- Outer part of a small magnet system. A coil moving in its ring gap balances the load of a microbalance.
- Datum: z = 0 at the underside, on the system's axis.
- Magnet: disc 20 x 5 mm, samarium cobalt. On it lies a pole piece, 22 mm across and 4.5 mm thick, recessed 0.5 mm over the magnet.
- Coil former: outside 27.2 mm, inside 22.8 mm. It must not touch, and moves 0.2 mm up and down.
- The gap should have about 0.3 T.
- Stands on a 4 mm shelf. A screw from below has a shoulder, 4 mm across and 5 mm long, then 4 mm of M3. It also has to centre the part.
- A bead thermistor, 1.9 x 5 mm, must read the magnet's temperature.
- Room: 37 mm across, 20 mm high.
- Indoor air, not always dry. 3,000 a year.

Flux must return round the coil with little loss, so the yoke is a cup of soft, free-cutting steel, turned and nickel plated.

The 28 mm bore gives a 3 mm gap round the pole piece and leaves the coil former 0.4 mm. The wall is 3 mm thick. The gap's flux, about 353 mm² x 0.3 T, spreads over 292 mm² of wall: below 0.4 T, which leaves ample room for leakage before the steel saturates.

The floor is 6 mm thick, with a recess of 20.1 x 0.5 mm that centres the magnet. The rim ends at 14.5 mm, level with the pole piece.

Underneath, a 4 mm register, 1.6 mm deep, takes the last millimetre of the screw's shoulder and so centres the cup. The M3 thread follows.

A 2 mm hole runs in from the side at half the floor's height and ends 5 mm from the axis, under the magnet. Gap face, recess and thread are cut in one chucking, so the gap is even.

CAD program (FreeCAD, mm):

```python
"""Yoke."""

import FreeCAD as App
import Part
from FreeCAD import Vector
from math import radians, tan

YOKE_D = 34
YOKE_BORE = 28
YOKE_FLOOR = 6
MAGNET_D = 20
MAGNET_H = 5
POLE_H = 4.5
NEST_D = MAGNET_D + 0.1
NEST_H = 0.5
SHOULDER_D = 4
REGISTER_H = 1.6
MAGNET_Z = YOKE_FLOOR - NEST_H
POLE_Z = MAGNET_Z + MAGNET_H - NEST_H
YOKE_H = POLE_Z + POLE_H
PROBE_D = 2
PROBE_X = -5
PROBE_Z = 3

r, inner, nest = YOKE_D / 2, YOKE_BORE / 2, NEST_D / 2
profile = [
    (SHOULDER_D / 2, 0), (r - 0.5, 0), (r, 0.5), (r, YOKE_H - 0.5), (r - 0.5, YOKE_H),
    (inner, YOKE_H), (inner, YOKE_FLOOR), (nest, YOKE_FLOOR), (nest, MAGNET_Z),
    (1.5, MAGNET_Z), (1.5, REGISTER_H), (SHOULDER_D / 2, REGISTER_H),
]
points = [Vector(x, 0, z) for x, z in profile]
yoke = Part.Face(Part.makePolygon(points + points[:1])).revolve(
    Vector(0, 0, 0), Vector(0, 0, 1), 360
)

# The probe's hole ends in a drill's point.
depth = r + PROBE_X
tip = PROBE_D / 2 * tan(radians(31))
overrun = 1  # the hole starts outside the wall
probe_hole = Part.makeCylinder(
    PROBE_D / 2, depth + overrun, Vector(-r - overrun, 0, PROBE_Z), Vector(1, 0, 0)
).fuse(
    Part.makeCone(PROBE_D / 2, 0, tip, Vector(PROBE_X, 0, PROBE_Z), Vector(1, 0, 0))
)

result = yoke.cut(probe_hole)
Part.show(result)
```
